Two power transistors in a bench generator lose 3 W each, and this part must carry that heat into the fan's air. The air is at up to 40 °C; keep the part within 20 K of it.

Datum: the transistors' upright mounting face, at floor level, midway along its length. The transistors' M3 screws enter the face 14 mm either side of the middle, 29 mm up, and reach 4.7 mm in. Their insulating pads cover 11 mm either side of each screw, from 12 to 38 mm up. The steel floor has two 3.4 mm holes, 3 mm behind the face and 25 mm either side of the middle; M3 screws come up 6.1 mm through them.

The fan's outlet is 45 mm from the middle, and blows lengthwise along the back of the face. Its 76 mm bore is centred 41 mm behind the face and 43 mm up. Keep within 35 mm behind the face and 60 mm of height, to leave room for wires. We need 1,000 a year.

The air runs lengthwise, so the fins must too. That makes the part one constant section: extruded 6063-T6 profile, sawn to 70 mm, drilled and tapped.

Seven fins, 20 mm long and 2 mm thick, stand at 8 mm pitch on a base 50 mm high. The lowest lies on the floor, so 13 of their sides meet the air, and give 13 × 20 × 70 = 18,200 mm². At 25 W/m²K in the fan's air that is 0.455 W/K, so 6 W warms the part by about 13 K.

The base is 6 mm thick. It takes the whole 4.7 mm of the transistor screws, and leaves 1.5 mm of metal either side of the M3 holes in its lower edge. Those are threaded 8 mm deep, for screws that reach 6.1. At 29 mm up, the transistor holes come out between two fins, so no fin needs cutting. All corners of the section have a radius of 0.8 mm, which suits the extrusion die. The overall depth is 26 mm.

The part in CadQuery (millimetres):

```python
"""Heat sink."""

import cadquery as cq

POWER_AT = (-139, -20)
FETS = (-16, -44)
FET_Z = 29
SINK_Y = -50
SINK_L = 70
SINK_H = 50
SINK_BASE = 6
FINS, FIN_L, FIN_T, FIN_R, SINK_SCREWS, SINK_TAP = 7, 20, 2, 0.8, (-25, 25), 8

sink = (
    cq.Workplane("XZ")
    .rect(SINK_BASE, SINK_H, centered=False)
    .extrude(SINK_L / 2, both=True)
    .pushPoints([(SINK_BASE, i * (SINK_H - FIN_T) / (FINS - 1)) for i in range(FINS)])
    .rect(FIN_L, FIN_T, centered=False)
    .extrude(SINK_L / 2, both=True)
    .edges("|Y")
    .fillet(FIN_R)
)

fet_holes = (
    cq.Workplane("YZ")
    .pushPoints([(POWER_AT[1] + y - SINK_Y, FET_Z) for y in FETS])
    .circle(3 / 2)  # M3
    .extrude(SINK_BASE)
)

screws = cq.Workplane("XY").pushPoints([(SINK_BASE / 2, y) for y in SINK_SCREWS])
screw_holes = screws.circle(3 / 2).extrude(SINK_TAP)  # M3
tap_holes = screws.circle(2.5 / 2).extrude(SINK_TAP + 2)

result = sink.cut(fet_holes).cut(screw_holes).cut(tap_holes)
```
